- Gives the thigh of a leg prosthesis the sound leg's shape, between socket and knee.
- Datum: the tube's axis; heights from the floor.
- Outside, over a 0.8 mm stocking (front, back, outer, inner): 79, 48, 56, 56 mm at 505; 91, 65, 71, 69 at 610; 99, 71, 80, 73 at 715.
- Socket outside: 77, 60, 65, 60 mm at 695; 88, 65, 72, 67 at 722. The cover may not go higher.
- A 3 mm cord sleeve runs down the socket's outer side.
- Below 695 the socket draws in to 74 mm across at 632, with a plate as wide down to 626. Under that the metalwork stays within 28 mm of the axis, and within 43 mm at the knee, below 496. The bare cord runs down inside, from the sleeve's end at 668 to the front of the knee.
- A push valve at 662, midway between front and inner side, must be reached by a finger.
- A stretchy foam sleeve, 3.8 mm thick, comes up from the knee to 645, is glued on over its top 20 mm and must lie flush. It stretches by up to a quarter as the knee bends.
- A knee cap, fixed to the thigh, ends at 479, 62 mm forward. The calf folds up behind, to 120 degrees.
- 200 a year; it must slide off for service.

I mould it in soft foam, as one tube with a hollow core; it carries none of the wearer's weight, only the pull of the knee's stretched sleeve, so lightness and touch count.

It holds on the socket only, over the top 27 mm from 695 to 722. Double-sided tape holds it there, for the socket narrows downward and bare foam would slip; pulled free of the tape, it slides off for service. The inside copies the socket's shape there, with a groove 3.6 mm deep for the cord sleeve, so the cord is not squeezed. Below, the inside runs free of the metalwork as a plain oval, 114 by 104 mm at 590, which leaves about 13 mm of foam in front.

From 645 down the outside steps in by 3.9 mm. The knee's sleeve fills the step with 0.1 mm to spare, and no ridge shows through the stocking.

The lower end is cut on a slant that rises 102 mm over 160 mm toward the back. In front it comes down to about 484, just above the cap; behind it stops near 560, to give the folded calf room. At the full 120 degrees the calf still presses about 9 mm into that edge; both are soft foam and give. A 22 mm hole lets a finger reach the valve.

CAD program (build123d, mm):

```python
"""Thigh foam."""

import math
from bisect import bisect
from functools import cache
from itertools import accumulate
from build123d import *

FOOT = [
    (-179, 33, -179, 25, 6, 7, 0.5, 2),
    (-175, 38, -175, 18, 17, 20, 0.52, 2.3),
    (-167, 40.5, -167, 12, 31, 30, 0.56, 2.6),
    (-152, 42.5, -152, 6.5, 44, 36, 0.6, 3),
    (-130, 45, -130, 2, 54, 38, 0.64, 3.2),
    (-105, 53.5, -104, 0, 56, 38, 0.68, 3.2),
    (-82, 66, -72, 3, 54, 35, 0.7, 3.2),
    (-65, 79, -35, 7, 48, 33, 0.7, 3.2),
    (-53, 88, 3, 9, 44, 32, 0.7, 3.2),
    (-47, 92, 39, 10, 43, 33, 0.66, 2.8),
    (-43.5, 94.5, 61, 19, 41, 33, 0.6, 2.5),
    (-40.5, 97, 68, 41, 38, 33, 0.55, 2.3),
    (-38, 100, 62, 69, 37, 33, 0.52, 2.1),
    (-36, 107, 54, 97, 35, 33, 0.5, 2),
]
LEG = [
    (125, -35, 50, 34, 34), (160, -35, 48, 33, 33), (210, -39, 48, 37, 37), (265, -46, 53, 43, 43),
    (320, -51, 66, 52, 52), (370, -56, 72, 55, 55), (420, -61, 65, 55, 55), (465, -71, 54, 55, 55),
    (505, -79, 48, 56, 56), (555, -82, 54, 62, 62), (610, -91, 65, 71, 69), (665, -97, 72, 78, 73),
    (715, -99, 71, 80, 73), (750, -96, 70, 78, 75), (790, -103, 77, 83, 80), (830, -113, 90, 87, 84),
    (870, -117, 98, 89, 85), (910, -114, 98, 88, 84), (950, -107, 89, 81, 78), (990, -87, 68, 69, 64),
]
TOE_CLEFTS = [(-2, 1.4), (-19, 0.9), (-33, 0.8)]  # y and depth of the hollows between the toes
TOE_ROOT_X = -140
TOE_OUT = 5
AROUND = [270 + 6 * k for k in range(60)]
KNIT = 0.8  # the stocking's thickness
SOCKET_Z = 632
SOCKET_BASE_R = 37
BOWL = 160
BASE_FLARE, BASE_ROUND, BASE_RISE = 25, 16, 45  # it starts as a round cone, which passes into the bowl over the rise
VALVE_AT = (662, 315)
VALVE_GLUE = 0.2
FINGER_HOLE_D = 22
CORD_ANGLE = 84
CORD_SLEEVE_D = 3
ANKLE_Z = 96
COVER_TOP, COVER_GRIP_Z, KNEE_FOAM_T, KNEE_FOAM_PLAY = 722, 695, 3.8, 0.1
KNEE_FOAM_TOP = 645
THIGH_FOAM_END = [(-80, 478), (80, 580)]  # x, z: the lower end is cut back behind the knee, where the leg folds
THIGH_ROOM = [(590, -70, 44, 52), (476, -64, 36, 42)]


def blend(xs, rows, x):
    """The row at x, on smooth curves through the given rows."""
    k = min(max(bisect(xs, x) - 1, 0), len(xs) - 2)

    def slope(i):
        a, b = max(i - 1, 0), min(i + 1, len(xs) - 1)
        if i in (a, b):
            return [(q - p) / (xs[b] - xs[a]) for p, q in zip(rows[a], rows[b])]
        g, h = xs[i] - xs[a], xs[b] - xs[i]
        return [((m - p) / g * h + (q - m) / h * g) / (g + h) for p, m, q in zip(rows[a], rows[i], rows[b])]

    h = xs[k + 1] - xs[k]
    t = (x - xs[k]) / h
    return [(1 + 2 * t) * (1 - t) ** 2 * a + t * (1 - t) ** 2 * h * p + t * t * (3 - 2 * t) * b + t * t * (t - 1) * h * q
            for a, b, p, q in zip(rows[k], rows[k + 1], slope(k), slope(k + 1))]


def ease(t):
    t = min(max(t, 0), 1)
    return t * t * (3 - 2 * t)


def steps(a, b, most):
    n = max(math.ceil(abs(b - a) / most), 1)
    return [a + (b - a) * k / n for k in range(n + 1)]


def toward(angle):
    return Vector(-math.cos(math.radians(angle)), -math.sin(math.radians(angle)), 0)


ROWS = FOOT + [(front, z, back, z, outer, inner, 0.5, 2) for z, front, back, outer, inner in LEG]
_spans = [max(math.dist(a[:2], b[:2]), math.dist(a[2:4], b[2:4]), math.hypot(a[0] - b[0], a[4] - b[4])) for a, b in zip(ROWS, ROWS[1:len(FOOT) + 1])]
STATIONS = [LEG[0][0] - run for run in accumulate(reversed(_spans))][::-1] + [row[0] for row in LEG]  # above the ankle a station is its height


@cache
def section(station):
    return blend(STATIONS, ROWS, station)


def form(station, angle):
    """A point of the leg's outer form."""
    fx, fz, bx, bz, outer, inner, widest, full = section(station)
    c, s = math.cos(math.radians(angle)), math.sin(math.radians(angle))
    r = 1 if c > 0 else (abs(c) ** full + abs(s) ** full) ** (-1 / full)
    t = widest - r * c * (widest if c > 0 else 1 - widest)
    x, y, z = fx + (bx - fx) * t, -r * s * (outer if s > 0 else inner), fz + (bz - fz) * t
    if x < TOE_ROOT_X:
        z -= ease((TOE_ROOT_X - x) / 20) * ease((fz - bz - 12) / 12) * ease(c) * sum(depth * math.exp(-((y - at) / 4) ** 2) for at, depth in TOE_CLEFTS)
    turn = math.radians(TOE_OUT * ease((ANKLE_Z + 80 - z) / 70))
    return Vector(x * math.cos(turn) - y * math.sin(turn), x * math.sin(turn) + y * math.cos(turn), z)


def normal(surface, station, angle):
    return (surface(station, angle + 0.5) - surface(station, angle - 0.5)).cross(surface(station + 0.5, angle) - surface(station - 0.5, angle)).normalized()


def level(surface, z, angle, out):
    """The point at height z that lies so far outside a surface."""
    n = normal(surface, z, angle)
    return surface(z, angle) + Vector(n.X, n.Y, 0) * (out / (1 - n.Z ** 2))


def over_cord(angle):
    return math.exp(-((angle % 360 - CORD_ANGLE) / 6) ** 2)


def skin(station, angle, out=0.0):
    """A point so far outside the stocking, which rises in a ridge over the cord."""
    if station == STATIONS[0]:
        return form(station, angle) + toward(TOE_OUT) * out
    if station < LEG[0][0]:
        return form(station, angle) + normal(form, station, angle) * out
    return level(form, station, angle, out + (CORD_SLEEVE_D + 0.4) * over_cord(angle) * ease((station - COVER_GRIP_Z) / 50))


def bowl(z, angle):
    """The socket's outside: the form of the hip, drawn in below to the round base."""
    base, rise = toward(angle) * SOCKET_BASE_R + Vector(0, 0, z), z - SOCKET_Z
    cone = base + toward(angle) * rise * math.tan(math.radians(BASE_FLARE))
    cup = base + (level(form, z, angle, -KNIT) - base) * (1 - max(1 - rise / BOWL, 0) ** 2.2)
    return cone + (cup - cone) * ease((rise - BASE_ROUND) / BASE_RISE)


def on_socket(z, angle, out=0.0):
    """The plane that touches the socket there: x level, y up the wall, z outward."""
    n = normal(bowl, z, angle)
    return Plane(bowl(z, angle) + n * out, x_dir=Vector(0, 0, 1).cross(n), z_dir=n)


def ring(point):
    points = [point(a) for a in AROUND]
    return Wire([Edge.make_spline(points + points[:1], parameters=list(range(len(AROUND) + 1)))])


def sewn(faces):
    solid = Solid(Shell(faces))
    return solid if solid.volume > 0 else Solid(solid.wrapped.Reversed())


def hull(*runs, closed=False):
    """The solid inside runs of rings: each run is one smooth loft, straight bands join them, and the ends are capped or meet."""
    faces = [face for run in runs if len(run) > 1 for face in Shell.make_loft(run).faces()]
    for a, b in zip(runs, runs[1:] + runs[:1] * closed):
        if a[-1] is not b[0]:
            faces += Shell.make_loft([a[-1], b[0]], ruled=True).faces()
    for end in () if closed else (runs[0][0], runs[-1][-1]):
        faces.append(Face(end))
    return sewn(faces)


def outline(circles):
    """A face bounded by lines and arcs that run anticlockwise round circles (x, y, radius); a negative radius is a hollow, 0 a corner."""
    ways = []
    for (x0, y0, r0), (x1, y1, r1) in zip(circles, circles[1:] + circles[:1]):
        ways.append(math.atan2(y1 - y0, x1 - x0) - math.asin((r1 - r0) / math.hypot(x1 - x0, y1 - y0)))
    at = lambda c, way: Vector(c[0] + c[2] * math.sin(way), c[1] - c[2] * math.cos(way))
    edges = []
    for k, c in enumerate(circles):
        come, go = ways[k - 1], ways[k]
        sweep = (go - come) % math.tau - math.tau * (c[2] < 0)
        if c[2]:
            edges.append(Edge.make_three_point_arc(at(c, come), at(c, come + sweep / 2), at(c, go)))
        edges.append(Edge.make_line(at(c, go), at(circles[(k + 1) % len(circles)], go)))
    return Face(Wire(edges))


def peg(at, way, d, length):
    return Solid.make_cylinder(d / 2, length, Plane(at, z_dir=way))


def slab(face, width):
    """A side outline (x, z), drawn out evenly to both sides."""
    return Solid.extrude(Plane.XZ.offset(-width / 2) * face, (0, -width, 0))


VALVE_SEAT = on_socket(*VALVE_AT, VALVE_GLUE).location


def under(line):
    """All that lies under a line (x, z) seen from the side."""
    return slab(outline([(line[0][0], -20, 0), (line[-1][0], -20, 0), *[(x, z, 0) for x, z in line[::-1]]]), 200)


def foam_rings(low, high, out=-KNIT, most=18):
    return [ring(lambda a: skin(z, a, out)) for z in steps(low, high, most)]


LAP_IN = -KNIT - KNEE_FOAM_T
LAP_BED = LAP_IN - KNEE_FOAM_PLAY


def ovals(rows):
    return [[ring(lambda a: Vector(toward(a).X * (back if toward(a).X > 0 else -front), half * toward(a).Y, z))] for z, front, back, half in rows]


def thigh_room():
    """Inside the thigh section: it grips the socket, with a groove for the cord, and runs down clear of the adapters."""
    grip = [ring(lambda a: bowl(z, a) + toward(a) * ((CORD_SLEEVE_D + 0.6) * over_cord(a))) for z in steps(COVER_TOP, COVER_GRIP_Z, 9)]
    return [grip, *ovals(THIGH_ROOM)]


def thigh_outside():
    return [foam_rings(THIGH_ROOM[-1][0], KNEE_FOAM_TOP, LAP_BED), foam_rings(KNEE_FOAM_TOP, COVER_TOP, most=13)]


def finger_hole():
    """The valve is pressed through it and the stocking."""
    return peg(VALVE_SEAT.position - Vector(0, 25, 0), (0, 1, 0), FINGER_HOLE_D, 70)


blank, offcut = hull(*thigh_outside(), *thigh_room(), closed=True), under(THIGH_FOAM_END)
with BuildPart() as foam:
    add(blank)
    add([offcut, finger_hole()], mode=Mode.SUBTRACT)

result = foam.part
```
